- Purpose: take 0.7 W from a chip inside a small closed camera barrel and spread it along the barrel's roof and floor.
- Datum: the barrel's centre; x across, y astern, z up.
- Heat source: a soft thermal pad, 6 x 6 mm, centred at x 4, z 0. Its rear face must be held at y 2.2.
- Support: a rib of the rear shell, 1 mm wide, centred at x 4, ends at y 2.7.
- Shell inside: 18.2 mm wide. Behind y 0 it is a 7.8 mm radius. Ahead, its half height falls from 7.8 mm to 7.6 at y -3.5 and 6.9 at y -7.
- A screw cup about 5.1 mm across passes from the rear at x -4.5, z 0.
- The camera's board, 11 mm high, lies just ahead of the pad.
- Output: 60,000 a year.

Between pad and rib there is exactly 0.5 mm, which suits thin aluminium sheet. It is blanked, pierced and bent into a channel: a web behind the pad, and a wing along the roof and the floor.

Half the heat goes to each wing. Over 7.5 mm of sheet, 17.4 mm wide, that costs 0.35 W x 0.0075 m / (220 W/m K x 8.7 mm²) = 1.4 K. But the heat starts from a pad only 6 mm wide; if it kept to a strip of that width, 3 mm² in section, it would cost 4.0 K. The true drop lies between the two, so metal twice as thick would gain 2 K at most.

The channel is 15 mm high outside. Its bends, 1 mm outside radius, tuck into the round rear of the shell. From 3.5 mm ahead of the centre the wings lean in by 11° to follow the tapering roof and floor, and they end at 6.5 mm with rounded corners. A 5.8 mm hole clears the screw cup. The wings lie 0.1 to 0.3 mm from the shell without being pressed on, so most of the heat crosses that thin layer of air; black anodising adds a little by radiation.

The part in build123d (millimetres):

```python
"""Heat spreader. A channel that leads the encoder's heat to the shell's roof and floor; the screw's cup passes through it."""

import math
from build123d import *

BARREL_R = 9
CAMERA_SCREW_X = -4.5
ENCODER_CHIP = (6, 1)
THERMAL_PAD = (6, 6, 1.5)
THERMAL_SQUEEZE = 0.3
SPREADER_W, SPREADER_H, SPREADER_T, SPREADER_HOLE_D = 17.4, 15, 0.5, 5.8  # the heat spreader behind the pad
WING_KNEE, WING_TIP, WING_ANGLE, WING_KNEE_R, WING_TIP_R = 3.5, 6.5, 11, 1, 2.5  # its wings follow the shell's roof and floor ahead of the barrel's centre
SPREADER_BACK = ENCODER_CHIP[1] + THERMAL_PAD[2] - THERMAL_SQUEEZE + SPREADER_T


def outline(corners, z=0):
    """A flat face through corners (x, y) or (x, y, radius)."""
    points, edges, ends = [Vector(c[0], c[1], z) for c in corners], [], []
    for before, point, after, corner in zip([points[-1], *points], points, [*points[1:], points[0]], corners):
        u, v, r = (before - point).normalized(), (after - point).normalized(), corner[2] if len(corner) > 2 else 0
        half = math.radians(u.get_angle(v)) / 2
        ends.append((point + u * (r / math.tan(half)), point + v * (r / math.tan(half))))
        if r > 0:
            edges.append(Edge.make_three_point_arc(ends[-1][0], point + (u + v).normalized() * (r / math.sin(half) - r), ends[-1][1]))
    face = Face(Wire(edges + [Edge.make_line(a[1], b[0]) for a, b in zip(ends, [*ends[1:], ends[0]])]))
    return face if face.normal_at().Z > 0 else -face


def across(corners, half=60):
    """A side view (y, z) extruded along x, by half to each side."""
    return Solid.extrude(Plane.YZ.offset(-half) * outline(corners), (2 * half, 0, 0))


def inset(corners, by):
    """An anticlockwise outline moved inward."""
    moved = []
    for a, b, c in zip([corners[-1], *corners], corners, [*corners[1:], corners[0]]):
        u, v = ((Vector(*q[:2]) - Vector(*p[:2])).normalized().rotate(Axis.Z, 90) for p, q in ((a, b), (b, c)))
        point = Vector(*b[:2]) + (u + v) * (by / (1 + u.dot(v)))
        moved.append((point.X, point.Y, *(max(r - math.copysign(1, u.cross(v).Z) * by, 0) for r in b[2:])))
    return moved


def spreader_side(wall):
    """The outside of the heat spreader, or a wall inside it, with the wings run on past their tips."""
    half, end = SPREADER_H / 2, WING_TIP + 2
    upper = [(SPREADER_BACK, half, 2 * SPREADER_T), (-WING_KNEE, half, WING_KNEE_R + SPREADER_T), (-end, half - (end - WING_KNEE) * math.tan(math.radians(WING_ANGLE)))]
    return inset([*upper, *((y, -z, *r) for y, z, *r in upper[::-1])], wall)


with BuildPart() as spreader:
    add(across(spreader_side(0), SPREADER_W / 2))
    add(across(spreader_side(SPREADER_T)), mode=Mode.SUBTRACT)
    with BuildSketch():
        with Locations((0, -WING_TIP)):
            RectangleRounded(SPREADER_W, 2 * BARREL_R, WING_TIP_R, align=(Align.CENTER, Align.MIN))
    extrude(amount=BARREL_R, both=True, mode=Mode.INTERSECT)
    with BuildSketch(Plane.XZ):
        with Locations((CAMERA_SCREW_X, 0)):
            Circle(SPREADER_HOLE_D / 2)
    extrude(amount=-SPREADER_BACK, mode=Mode.SUBTRACT)

result = spreader.part
```
